This wiper takes the coolant film off a steel sheet that slides under it at up to 30 m/min, in either direction, on the upright face of a way cover. It is bonded beneath a thin steel carrier whose underside lies 2 mm above the moving sheet; clips begin 16 mm behind the box's front edge, and the carrier shields 6 mm ahead of it. It must seal for 57.8 mm, from the folded lower edge of the sheet up to a 60 degree bend, where the next wiper meets it, and it must still touch if the gap opens by 0.4 mm; 60 a year.

The lip has to follow a changing gap, so it reaches 3.3 mm down where only 2 mm is free. The sheet bends its edge by 1.3 mm, and 0.9 mm is left when the gap opens by 0.4 mm.

Polyurethane of 90 Shore A resists wear by fine chips. The section is an extruded profile, sawn to length, so one profile can serve any length.

The body is 1.6 mm thick and ends 15 mm behind the edge, clear of the clips. From it a tongue runs forward and down, tapering from about 1.2 to 0.6 mm, so that it bends near its tip. The heel of the body stays 0.4 mm off the sheet and meets it before the steel carrier can.

The lower end is cut square. The upper end is mitred at 30 degrees, half the bend, to butt on the next wiper.

CAD program (FreeCAD, mm):

```python
"""Apron lip 1. Polyurethane profile, hot bonded under the carrier; its heel meets the next box before any steel can"""

import FreeCAD as App
import Part
from FreeCAD import Vector
from math import cos, dist, radians, sin, tan

STEP = 4
SHEET, SLOPE = 1.5, 30
APRON = 65
DECK = 358
RISER = 71
ROOF = 116
SKIRT, HOOK_SLOPE = 66, 45  # the far skirt ends in a hook, folded in under that of the next box
RETURN = 36  # width of the under-return and of the hook
RISER_Y = DECK * cos(radians(SLOPE))
ROOF_Z = DECK * sin(radians(SLOPE)) + RISER
UPSTAND_Y = RISER_Y + ROOF
FACES = ("Apron", "Deck", "Riser", "Roof", "Skirt")
CARRIER_T = 0.5
LIP_SECTION = [(15, 0), (6, 0), (-1, -2.4), (-1.2, -3.3), (0, -2.7), (6.5, -1.1), (7.5, -1.6), (15, -1.6)]
MITRES = (0, (90 - SLOPE) / 2, (SLOPE - 90) / 2, 45, 45, 0)  # at the ends of the five lips
SLIDER_T = 3.5
SHIM_T, PLAY = 0.8, 0.2  # each shim is picked from 0.3 to 1.5 to leave this play, and changed to take up wear
WRAP_STEP = SHEET + SHIM_T + SLIDER_T + PLAY  # the aprons shorten by 2 more from box to box, for these


def at_y(y, above):
    return y, y * tan(radians(SLOPE)) + above / cos(radians(SLOPE))


def corners(k, inset=0):
    """Section of box k, so far inside its outer face: under-return, apron, deck, riser, roof, skirt, hook."""
    near, wrap, hook = STEP * (k - 1) + inset, WRAP_STEP * (k - 1) + inset, radians(HOOK_SLOPE)
    low, far = wrap - APRON, UPSTAND_Y + 2 * SHEET - near
    knee = ROOF_Z - SKIRT + wrap / cos(hook) - near * tan(hook)
    return [(near - inset + RETURN, low), (near, low), at_y(near, -near), at_y(RISER_Y + near, -near), (RISER_Y + near, ROOF_Z - near),
            (far, ROOF_Z - near), (far, knee), (far - RETURN * cos(hook), knee - RETURN * sin(hook))]


def lip_ends(k, face):
    """Place and mitre of both ends. The lips butt at the bends; the outer two end with the next box."""
    i, short = FACES.index(face), WRAP_STEP - SHEET - CARRIER_T
    a, b = corners(k, SHEET + CARRIER_T)[i + 1:i + 3]
    return (0 if MITRES[i] else short, MITRES[i]), (dist(a, b) - (0 if MITRES[i + 1] else short), MITRES[i + 1])


k = 1
face = "Apron"

(start, start_mitre), (end, end_mitre) = lip_ends(k, face)
section = [Vector(-STEP, y, z) for y, z in LIP_SECTION]
profile = Part.Face(Part.makePolygon(section + section[:1])).extrude(Vector(end + 2 * STEP, 0, 0))

# side view between the mitred ends, wider and higher than the section
start_run, end_run = STEP * tan(radians(start_mitre)), STEP * tan(radians(end_mitre))
side = [Vector(start + start_run, -STEP, -STEP), Vector(end - end_run, -STEP, -STEP),
        Vector(end + end_run, -STEP, STEP), Vector(start - start_run, -STEP, STEP)]
length = Part.Face(Part.makePolygon(side + side[:1])).extrude(Vector(0, LIP_SECTION[0][0] + 2 * STEP, 0))

result = profile.common(length)
Part.show(result)
```
